When a cart's wheel hits a hard rise, its suspension must end its travel softly. This part sits inside the coil spring of each strut.

Datum: the spring seat's floor, square to the strut's axis.
- A 12 mm damper rod passes through the middle and is fixed to the seat.
- The damper's flat lower end, 28 mm across, stands 49.3 mm above the floor when the cart is empty. Contact must begin after 30 mm of travel.
- The spring has a 34 mm inside diameter and stands on the same floor, in a pocket 1.7 mm deep. The coils just above the pocket must be kept in line.
- Each hard hit puts about 300 N on the part.
- It must stay in place without fixings.
- Dust and the odd trace of oil; 400 a year.

Travel fixes the height: 49.3 - 30 = 19.3 mm. The part is a plain ring of polyurethane (TPU), which springs back after a hit and tolerates oil better than natural rubber. A ring this simple is turned from bar, so it needs no mould.

The outside is 32 mm, which leaves 1 mm all round inside the spring. That keeps the lower coils in line without gripping them. The 12.2 mm bore slides over the 12 mm rod, which keeps the buffer centred. Its own weight keeps it on the floor, and if a jolt lifts it, the damper's end pushes it back down.

A 3 mm chamfer on the top edge gives the material room to bulge before it reaches the coils. The remaining top face is 26 mm across, about 414 mm² without the bore, so 300 N presses on it with 0.7 MPa.

CAD program (CadQuery, mm):

```python
"""Buffer."""

import cadquery as cq

DECK_Z = 325
DECK_T = 1.9
TUBE_H = 31.75
FRAME_TOP = DECK_Z - DECK_T
FRAME_LOW = FRAME_TOP - TUBE_H
TOP_T = 19.05
TOP_LOW = FRAME_LOW - TOP_T
BUMP = 30
CLEVIS_PIN = 22
EYE_Z = TOP_LOW - CLEVIS_PIN
DAMPER_L = 106
PAD_T = 6
PAD_SQUEEZE = 1
STEM_SLEEVE_L = 14
STEM_WASHER_T = 2
SEAT_T = 12.7
SEAT_Z = 84
SEAT_WEB = STEM_SLEEVE_L - 2 * (PAD_T - PAD_SQUEEZE)  # the seat's thickness between the two rubber bushes that hold the rod's lower end
SEAT_POCKET = SEAT_T - SEAT_WEB - (PAD_T - PAD_SQUEEZE) - STEM_WASHER_T  # depth of the spring's pocket; the washer under the rod's shoulder lies flush with its floor
SPRING_Z = SEAT_Z + SEAT_T - SEAT_POCKET
BUFFER_D, BUFFER_BORE, BUFFER_CHAMFER = 32, 12.2, 3
BUFFER_H = EYE_Z - DAMPER_L - BUMP - SPRING_Z

buffer = (
    cq.Workplane("XY")
    .circle(BUFFER_D / 2)
    .extrude(BUFFER_H)
    .faces(">Z")
    .edges()
    .chamfer(BUFFER_CHAMFER)
    .faces(">Z")
    .workplane()
    .hole(BUFFER_BORE)
)

result = buffer
```
